We need 400 covers a year to close the end, top and underside of a magnet row on an ion pump, between two 12 mm steel side plates. Measured out from the body's end wall, and up, down and sideways from the row's centre, the plates stand 312.4 mm apart and reach 104.3 mm out and 101.5 mm up and down; magnet frames end 104 mm out, vacuum pockets 104.5 mm, screw heads 104.8 mm; 104 mm to each side, props (15 mm out) end 102.7 mm up and down, as do two M4 tapped posts underneath (85 mm out). Two 5 mm stainless pins, welded under the cover's top 96 mm out and 52 mm to each side, hook behind a comb, so it must slide 13 mm sideways before it draws off; it bears 250 °C and a 100 N hand push, without diverting the magnets' field.

Three sides have to be closed by something that slides sideways, so I fold one sheet to a U and leave its ends open. Flanges there would strike the side plates during the 13 mm slide.

The sheet is 304L, which is nearly non-magnetic, bears the bake and takes the welded pins. It can be as thin as 1.2 mm, because the pockets stand 0.6 mm behind the face and back it up. The screw heads are cleared by 0.3 mm.

The U is 207.8 mm high outside, so its legs meet the props and posts. They are 105.5 mm long and stop 0.8 mm short of the end wall. At 323 mm wide, the cover laps 5.3 mm over the edges of each side plate and hides the joint.

The lower leg has two 5.5 mm holes, 208 mm apart, for the M4 screws. Laser cutting and two folds need no special tool at 400 a year.

The model, in FreeCAD:

```python
"""End cover, lying on its outer face.

z = 0 is 106.3 mm out from the body's end wall, and z runs toward that wall; +x is down, y is sideways.
LENGTH is the whole pump's, and COVER_POST_Y counts from the pump's middle, 100 mm behind the end wall's face.
"""

import FreeCAD as App
import Part
from FreeCAD import Vector

LENGTH = 412.6
BOX_H = 207.8
M4_CLEAR = 5.5
POCKET_PITCH = 104
COVER_W, COVER_LEG, COVER_T, COVER_R = 323, 105.5, 1.2, 1.5
COVER_POST_Y = 185


def rounded_block(width, length, z0, z1, r):
    """Block centred on x and y, its two lower edges along y rounded."""
    block = Part.makeBox(width, length, z1 - z0, Vector(-width / 2, -length / 2, z0))
    edges = [e for e in block.Edges
             if abs(e.CenterOfMass.z - z0) < 1e-4 and abs(e.CenterOfMass.y) < 1e-4]
    return block.makeFillet(r, edges)


def channel(width, leg, length, t, r):
    """Sheet folded to a U along y, its web on z = 0."""
    outer = rounded_block(width, length, 0, leg, r + t)
    inner = rounded_block(width - 2 * t, length, t, leg, r)
    return outer.cut(inner)


part = channel(BOX_H, COVER_LEG, COVER_W, COVER_T, COVER_R)
holes = [
    Part.makeCylinder(M4_CLEAR / 2, BOX_H, Vector(0, y, LENGTH / 2 - COVER_POST_Y), Vector(1, 0, 0))
    for y in (-POCKET_PITCH, POCKET_PITCH)
]  # in the lower leg

result = part.cut(holes).removeSplitter()
Part.show(result)
```
